A stabiliser on a demolition machine swings on two 25 mm pins, one at each side. At each pin we need a housing that holds the bearing bush in the stabiliser's side plate. The bush is wrapped bronze, 25 mm bore, 28 mm outside and 25 mm long, greased through the pin. The pin sits in two fixed lugs whose facing sides are 27 mm apart, and the housing turns between them. The side plate is 8 mm thick and lies from 13 to 21 mm from the inner lug; its hole can be cut to suit. Each housing carries up to 20 kN across the pin, moving slowly, in mud and concrete dust. The two housings of one stabiliser must end up on one axis after welding. 600 a year.

An 8 mm plate alone would support a third of the bush, so the bush needs a tube through the plate. I turn it from S355, which welds to the side plate without special care.

The length is 25 mm, the same as the bush, which leaves 1 mm to each lug. The load then spreads over the full bush: 20,000 / (25 x 25) = 32 MPa, acceptable for greased bronze at this slow swing.

The outside diameter is 44 mm. That gives an 8 mm wall round the finished 28 mm bore, as thick as the plate it is welded to. During welding the wall is 9 mm, with the metal left for boring, which is close enough for the weld to heat both sides alike.

Welding still pulls the bore out of round and out of line. The two tubes of a stabiliser are therefore line-bored together after welding, and the bushes are pressed in after painting. The outer edges have a 1 mm chamfer.

A tube turned straight to the finished 28 mm leaves the line boring no metal to cut, so it can't bring the two bores onto one axis. I therefore turn the bore to 26 mm, with 2 mm chamfers at its ends. Boring to 28 H7 after welding then takes 1 mm a side and leaves a 1 mm chamfer, which leads the bush in.

The model, in CadQuery:

```python
"""Leg tube."""

import cadquery as cq

BUSH = (28, 25)
TUBE_D = 44
BORING = 1  # left in the bore, a side, for line boring to the bush's seat after welding


def sleeve(bore, d, length, edge=1, stock=0):
    """A tube from z = 0 with all four edges chamfered; stock is left in the bore, a side, and the chamfers there outlast its boring."""
    a, b, mouth = bore / 2 - stock, d / 2, edge + stock
    return (
        cq.Workplane("XZ")
        .polyline([
            (a + mouth, 0), (b - edge, 0), (b, edge), (b, length - edge),
            (b - edge, length), (a + mouth, length), (a, length - mouth), (a, mouth),
        ])
        .close()
        .revolve(360, (0, 0, 0), (0, 1, 0))
    )


def make_leg_tube():
    return sleeve(BUSH[0], TUBE_D, BUSH[1], stock=BORING)


result = make_leg_tube()
```
